Where the rod leaves an electric cylinder, a cap must guide it, wipe it and stop it from being driven out. The datum is the barrel's end face.

The barrel is 60 mm outside. Its mouth has a 56.5 mm bore, 3 mm deep, followed by 11.5 mm of M55 × 1.5 thread, which a 10 mm wide keyway cuts through on one side. The rod is 45 mm and runs at 250 mm/s. It takes a bronze bush, 45 × 50 × 15, and a rubber wiper, 45 × 52 × 5 with a 3.5 mm base.

Inside, a steel ring of 53.2 × 45.8 mm rests on the cap, whose inner face must lie 13 mm below the datum. In a crash that ring presses with about 20 kN. Outside, the rod's flange comes down to 19 mm above the datum, and in a crash to 10.5 mm. The wiper must be replaceable. Dusty rooms; 360 a year.

Bush, a 1 mm lip and wiper stacked in line need 15 + 1 + 5 = 21 mm. With 13 mm inside the barrel, the head stands out 8 mm and stays 11 mm clear of the rod's flange, or 2.5 mm in a crash.

The cap is turned from 6061-T6 and anodised. Its M55 × 1.5 thread has about 6.5 mm of full engagement. Taking half the cylinder as metal, less the barrel's keyway, (π × 55 − 10) × 6.5 / 2 = 530 mm², a 20 kN crash shears it at 38 MPa. A thread centres poorly, so a 3 mm pilot above it fits the barrel's bore with 0.04 mm of play. Thread, pilot and bush seat are cut in one chucking, which keeps the rod in line.

The wiper snaps into a 52 mm groove behind a 50 mm lip, and can be picked out from the front. A small hole in the head's side, 3 mm across, takes a hook spanner.

CAD program (FreeCAD, mm):

```python
"""Front cap; z = 0 is its inner face, 13 below the barrel's end face, and z points out of the barrel."""

import math
import FreeCAD as App
import Part
from FreeCAD import Vector


def sin(degrees):
    return math.sin(math.radians(degrees))


def cos(degrees):
    return math.cos(math.radians(degrees))


def polar(radius, angle):
    return radius * cos(angle), radius * sin(angle)


FIT = 0.04  # clearance of pilots and running fits, off the shaft
LEAD = 0.5  # lead-in chamfer
BARREL_D = 60
GLAND_HEAD, GLAND_L = 8, 21
RELIEF_W = 2.5
GLAND_THREAD_D = 55
GLAND_RELIEF_D = 52.8
GLAND_PILOT_D = 56.5
GLAND_PILOT_L = 3
GLAND_HOOK_ANGLE, GLAND_HOOK_H, GLAND_HOOK = 270, 16.5, (3, 2)  # hook spanner hole
BUSH_D, BUSH_L, GLAND_LIP_BORE = 50, 15, 46
WIPER_D = 52
WIPER_BASE = 3.5
WIPER_L = 5
WIPER_KEEP_D = 50


def contour(corners):
    """Corners (diameter, z) or (diameter, z, chamfer) of a turned section, as points with the chamfers cut."""
    points = []
    for before, here, after in zip(corners[-1:] + corners, corners, corners[1:] + corners[:1]):
        for other in (before, after) if len(here) == 3 else (here,):
            step = here[2] / math.hypot((other[0] - here[0]) / 2, other[1] - here[1]) if other is not here else 0
            points.append((here[0] + (other[0] - here[0]) * step, here[1] + (other[1] - here[1]) * step))
    return points


def section(corners):
    """The half section of a turned piece, ready to revolve about z."""
    points = [Vector(d / 2, 0, z) for d, z in contour(corners)]
    return Part.Face(Part.makePolygon(points + points[:1]))


GLAND_NECK = GLAND_L - GLAND_HEAD - GLAND_PILOT_L
GLAND_OUTSIDE = [(GLAND_THREAD_D, 0, 1), (GLAND_THREAD_D, GLAND_NECK - RELIEF_W), (GLAND_RELIEF_D, GLAND_NECK - RELIEF_W), (GLAND_RELIEF_D, GLAND_NECK),
                 (GLAND_PILOT_D - FIT, GLAND_NECK, 0.3), (GLAND_PILOT_D - FIT, GLAND_L - GLAND_HEAD), (BARREL_D, GLAND_L - GLAND_HEAD), (BARREL_D, GLAND_L, LEAD)]
WIPER_SEAT = GLAND_L - WIPER_L
WIPER_GROOVE_W = WIPER_BASE + 0.1
GLAND_INSIDE = [(WIPER_KEEP_D, GLAND_L, 0.3), (WIPER_KEEP_D, WIPER_SEAT + WIPER_GROOVE_W), (WIPER_D, WIPER_SEAT + WIPER_GROOVE_W), (WIPER_D, WIPER_SEAT),
                (GLAND_LIP_BORE, WIPER_SEAT), (GLAND_LIP_BORE, BUSH_L), (BUSH_D, BUSH_L), (BUSH_D, 0, 0.3)]

cap = section(GLAND_OUTSIDE + GLAND_INSIDE).revolve(Vector(0, 0, 0), Vector(0, 0, 1), 360)

hook_d, hook_depth = GLAND_HOOK
hook = Part.makeCylinder(hook_d / 2, hook_depth,
                         Vector(*polar(BARREL_D / 2 - hook_depth, GLAND_HOOK_ANGLE), GLAND_HOOK_H),
                         Vector(*polar(1, GLAND_HOOK_ANGLE), 0))

result = cap.cut(hook)
Part.show(result)
```
